This part holds a gearmotor out from the hull of a small tracked model and carries the drive wheel. Distances are from the hull's side face, along the wheel axis.

- Hull: a pocket 12.9 x 14.9 mm, 2.2 mm deep, open to the inside, with four pilot holes for 2.2 mm tapping screws on a 25 mm circle, at 45° to the pocket's sides.
- Motor: 10 x 12 x 24 mm, of which 9 mm is gearbox; 4 mm boss, two M1.6 threads 9 mm apart, 10 mm shaft. The shaft must end at 47 mm. The can needs air.
- Drive wheel: runs on a 20 x 27 x 4 mm ball bearing at 30.5 to 34.5 mm. Its cup is 21 mm inside, with its floor at 40.5 mm.
- The track starts at 3 mm. Its guide horns pass at 12 mm radius, from 21.4 to 24.6 mm.
- Radius at most 16.5 mm, for ground clearance.
- Load at the bearing: 39 N in any direction.
- Make 40 a year.

It is a hollow cantilever with a motor inside. I print it in PETG on its outer face, pocket upward, then turn the bearing's seat to 20.02 mm for a light press, since a raw print isn't round enough. A seat printed at its finished size would leave nothing to turn, so the program draws the print, with 20.6 mm there, 0.3 mm more all round. The cut stops at 30.5 mm, where it leaves a step for the bearing.

The tube is 22 mm outside, which clears the guide horns by 1 mm, and 18 mm inside. Access grooves for the four screws leave 1.2 mm of wall. Counted as a 20.4 mm tube throughout, it sees at most 39 x 32.5 / 328 = 3.9 MPa.

The end face is 3 mm thick, so the motor's face sits at 37 mm and its shaft ends at 47 mm. Only the gearbox fits closely. Round the can there is an 18 mm bore, open to the hull, for air. The M1.6 heads are sunk into the face, clear of the turning cup.

A 30 mm flange spreads the load on the hull, and a rectangular collar in the pocket takes the motor's reaction torque.

The part in build123d (millimetres):

```python
"""Motor drum, as printed. z = 0 is the hull's side face, and z points outward.

The sizes named _Y are from the model's middle, 22 mm further in.
"""

from build123d import *

RUN = 0.3
PUSH = 0.2
LEAD = 0.4
SMALL_CLEAR = 2.5
MOTOR_W = 10
MOTOR_H = 12
GEARBOX_L = 9
MOTOR_BOSS_D = 4
MOTOR_HOLES = 9
DRUM_END_Y, DRUM_D, DRUM_ROOM_D, DRUM_FLANGE_D, DRUM_FLANGE_T, DRUM_FACE_T = 62, 22, 18, 30, 2, 3
DRUM_PCD, COLLAR_T, COLLAR_L, MOTOR_SEAT_T = 25, 1.2, 2, 1.3
NOSE_BEARING = (20, 27, 4)
NOSE_BEARING_Y = 52.5
NOSE_D = 20.02  # the bearing's seat, once turned
NOSE_PRINT_D = 20.6  # the seat as printed, with 0.3 all round to turn off
TUB_Y = 22
DOWN = (Align.CENTER, Align.CENTER, Align.MAX)
CUT = Mode.SUBTRACT


def outline(plane, corners, radius=0):
    with BuildSketch(plane) as sketch:
        with BuildLine():
            Polyline(*corners, close=True)
        make_face()
        if radius:
            fillet(sketch.vertices(), radius)
    return sketch.sketch


def turned(corners, mode=Mode.ADD):
    """A profile of (radius, z), revolved about z."""
    revolve(outline(Plane.XZ, corners), Axis.Z, mode=mode)


length, cone = DRUM_END_Y - TUB_Y, (DRUM_FLANGE_D - DRUM_D) / 2
seat, shoulder = NOSE_PRINT_D / 2, NOSE_BEARING_Y - TUB_Y
tip, tip_z = NOSE_D / 2 - RUN, shoulder + NOSE_BEARING[2] + RUN  # the bearing passes freely over the tip
room, can = DRUM_ROOM_D / 2, length - DRUM_FACE_T - GEARBOX_L
with BuildPart() as drum:
    turned([(0, 0), (DRUM_FLANGE_D / 2, 0), (DRUM_FLANGE_D / 2, DRUM_FLANGE_T / 2), (DRUM_D / 2, DRUM_FLANGE_T / 2 + cone),
            (DRUM_D / 2, shoulder - DRUM_D / 2 + seat), (seat, shoulder), (seat, tip_z),
            (tip, tip_z + 2 * RUN), (tip, length - LEAD), (tip - LEAD, length), (0, length)])
    Box(MOTOR_W + RUN + 2 * COLLAR_T, MOTOR_H + RUN + 2 * COLLAR_T, COLLAR_L, align=DOWN)
    with Locations((0, 0, length - DRUM_FACE_T)):
        Box(MOTOR_W + RUN, MOTOR_H + RUN, length, align=DOWN, mode=CUT)
    turned([(0, 0), (MOTOR_W / 2, 0), (room, room - MOTOR_W / 2), (room, can), (0, can)], CUT)  # air round the motor, open to the hull
    chamfer(drum.edges().group_by(Axis.Z)[0], LEAD * 3 / 4)
    with Locations((0, 0, length)):  # N20 face: 4 mm boss, two M1.6 at 9 mm
        Hole((MOTOR_BOSS_D + PUSH) / 2)
        with GridLocations(0, MOTOR_HOLES, 1, 2):
            CounterBoreHole(0.9, 1.7, DRUM_FACE_T - MOTOR_SEAT_T, DRUM_FACE_T)
        with PolarLocations(DRUM_PCD / 2, 4, 45):
            CounterBoreHole(SMALL_CLEAR / 2, 2.3, length - DRUM_FLANGE_T, length)

result = drum.part
```
